The end of a tripod leg needs a foot that grips and doesn't scratch floors.

- The leg is a coated steel tube, 20 mm outside with a 1 mm wall, sawn square and open at the end.
- In use the leg leans 33 to 62 degrees off vertical, so the foot stands on its edge. It carries up to 136 N.
- It has to stay on when it is pulled out of mud, yet go on by hand at assembly, with no tools or glue.
- Rain that gets into the leg must run out.
- Concrete, gravel and finished floors; wet and frost.
- 60,000 a year.

A soft cap, stretched over the tube, needs no fastener. I mould it in TPE, which grips floors and, unlike cured rubber, comes from an ordinary injection mould.

The bore is 19.2 mm, so it stretches by 4% on the 20 mm tube. Inside the mouth a ring narrows to 18.8 mm and grips harder. The soft material lets the core pull out past it.

The cap is 24 mm across and 21 mm high, with walls of 2.4 mm. Its sole is 3 mm thick, between the sawn edge and the floor. Since the leg always leans, the sole's edge is what touches the ground; a 2 mm radius there gives it a rounded line to stand on, not a sharp corner that would tear.

A 3 mm hole through the sole drains the leg.

The model, in CadQuery:

```python
"""Foot."""

import math

import cadquery as cq

DRAFT = 0.6  # on mouldings
SLOPE = math.tan(math.radians(DRAFT))
LEG_D = 20
FOOT_D, FOOT_H, FOOT_SOLE, FOOT_EDGE = 24, 21, 3, 2


def turned(*points):
    """A ring or disc from its half section (r, z)."""
    return cq.Workplane("XZ").polyline(points).close().revolve(360, (0, 0), (0, 1))


def cap(d, height, on, end, edge):
    """A soft cap that is stretched over a tube or rod, with a gripping ring inside its mouth."""
    bore = on * 0.96 / 2
    body = turned((0, 0), (d / 2, 0), (d / 2 + height * SLOPE, height), (0, height))
    body = body.faces("<Z").edges().fillet(edge)
    return body.cut(turned((0, end), (bore, end), (bore, height - 4), (bore - 0.2, height - 3), (bore, height - 2),
                           (bore, height), (0, height)))


result = (
    cap(FOOT_D, FOOT_H, LEG_D, FOOT_SOLE, FOOT_EDGE)
    .faces("<Z").workplane()
    .hole(3)  # drains the leg
)
```
